- One sheet of the 35 mm steel pack that sits under a servo rotor's magnets.
- Ten magnets, each 5.3 mm wide and 2.4 mm thick, with flat backs. Their outer faces must lie on a 23 mm circle.
- The magnets are bonded one at a time and need to be located sideways.
- The pack is pressed on a knurled shaft seat, 10 mm across.
- Peak torque 0.95 N m, up to 5000 r/min.
- Sheets are aligned and joined into a pack before pressing.
- Seven million sheets a year.

Magnets 2.4 mm thick under a 23 mm circle put their backs 9.1 mm from the axis, so the sheet is a ten-sided figure with flats there. Between neighbours stands a rib, 0.4 mm high and about 0.5 mm wide at its foot. It leaves each magnet 0.05 mm a side and sets the spacing without a jig. A taller rib would short more flux between poles.

The magnets turn with this steel, so its field hardly changes. M400-50A, 0.5 mm thick, is good enough and needs fewer sheets than a thinner grade. Bonding varnish on the strip joins the pack.

The bore is 9.96 mm, a 0.04 press on the knurl. Two 1.5 mm holes on a 14 mm circle take the stacking pins. They leave about 1.3 mm of steel on both sides.

CAD program (CadQuery, mm):

```python
"""Rotor lamination. Ten flats, with a rib between each two magnets."""

import math
import cadquery as cq

ROTOR_SHEET = 0.5
CORE_SEAT_D = 10
CORE_PRESS = 0.04
POLES = 10
MAGNET_AT = 9.1
MAGNET_W = 5.3
RIB_H = 0.4
STACKING_HOLE, STACKING_CIRCLE = 1.5, 14  # two pins line up the sheets while they are bonded


def turn(points, angle):
    """Corners turned about the origin."""
    c, s = math.cos(math.radians(angle)), math.sin(math.radians(angle))
    return [(x * c - y * s, x * s + y * c) for x, y in points]


def mirrored(points):
    """Corners above the x axis, preceded by their mirror images below it."""
    return [(x, -y) for x, y in points[::-1]] + points


POLE_ANGLES = [k * 360 / POLES for k in range(POLES)]
ROTOR_OUTSIDE = [c for a in POLE_ANGLES for c in turn(mirrored([(MAGNET_AT, MAGNET_W / 2 + 0.05), (MAGNET_AT + RIB_H, MAGNET_W / 2 + 0.05)]), a)]
STACKING_HOLES = [(STACKING_CIRCLE / 2, 0), (-STACKING_CIRCLE / 2, 0)]

result = (
    cq.Workplane("XY")
    .polyline(ROTOR_OUTSIDE)
    .close()
    .moveTo(0, 0)
    .circle((CORE_SEAT_D - CORE_PRESS) / 2)
    .pushPoints(STACKING_HOLES)
    .circle(STACKING_HOLE / 2)
    .extrude(ROTOR_SHEET)
)
```
